A robot's round pedestal has a window on each side, to be filled by a panel in a contrasting colour. Both sides take the same piece, so 600 are needed a year.

Heights are from the floor, radii from the pedestal's axis.

- Pedestal covers: 3 mm thick. Their outside radius is 180 mm at height 320, 166 at 365, 158 at 405, 152 at 450, 148 at 520 and 147 at 600.
- Window: everything more than 89 mm sideways of the axis, from height 345 to 560, with rounded inner corners.
- The covers are a front and a rear half, meeting in the plane through the axis. The rear half must come off backward while the panel stays.
- No fixings may show.
- The panel carries no load but knocks from feet and trolleys, and is wiped with disinfectant.

The panel lies behind the covers and follows their inner surface, so the window's edge frames it and its own trimmed edge is hidden. It is bonded to the front half only. The rear half just laps over it and can be drawn off.

I vacuum-form it from ABS. The shape is a curved shell without bosses, which a single one-sided tool gives, and both sides of the robot use that tool. The panel wraps only part of the way round the pedestal, so it lifts off sideways without an undercut.

Its outer face lies 3.1 mm inside the covers' skin: their 3 mm wall and 0.1 mm of adhesive. The wall is 2.5 mm. The panel reaches 12 mm past the window above and below, and starts 83 mm from the axis, 6 mm behind the window's upright edge. Its corners stay square, since the window's rounded corners cover them. It is painted before bonding, with the glued rim left bare; that saves masking the pedestal.

CAD program (build123d, mm):

```python
"""Side panel. Bonded behind the front half's window; the rear half laps over it."""

from functools import cache
from build123d import *

FORMED = 3  # wall of the vacuum-formed covers
MOULDED = 2.5  # wall of this panel
GLUE = 0.1  # bond line
BASE_R = 276
BELL = [(229, 245), (196, 286), (180, 320), (166, 365), (158, 405), (152, 450), (148, 520), (147, 600)]
PANEL_X = 89
PANEL_Z = (345, 560)
PANEL_LAP = 6


def profile_curve(points):
    ends = [Vector(*points[1]) - Vector(*points[0]), Vector(0, 1)] if points is BELL else None  # the bell runs into a cylinder
    return Edge.make_spline([Vector(*p) for p in points], ends)


def spun(points, wall, low, high):
    """A solid of revolution wall inside the curve through points."""
    curve = profile_curve(points)
    inner = [curve @ (k / 30) + (curve % (k / 30)).cross(Vector(0, 0, -wall)) for k in range(31)]
    roof = Vector(inner[-1].X, max(high, inner[-1].Y) + 1)
    with BuildPart() as solid:
        with BuildSketch(Plane.XZ):
            with BuildLine():
                Spline(inner, tangents=[curve % 0, curve % 1])
                Polyline(inner[-1], roof, (0, roof.Y), (0, inner[0].Y), inner[0])
            make_face()
            with Locations((0, low)):
                Rectangle(2 * BASE_R, high - low, align=(Align.MIN, Align.MIN), mode=Mode.INTERSECT)
        revolve(axis=Axis.Z)
    return solid.part


@cache
def bell_form(wall, low, high):
    return spun(BELL, wall, low, high)


low, high = PANEL_Z[0] - 2 * PANEL_LAP, PANEL_Z[1] + 2 * PANEL_LAP
with BuildPart() as panel:
    add(bell_form(FORMED + GLUE, low, high))
    add(bell_form(FORMED + GLUE + MOULDED, low - 10, high + 10), mode=Mode.SUBTRACT)
    split(bisect_by=Plane.YZ.offset(PANEL_X - PANEL_LAP))

result = panel.part
```
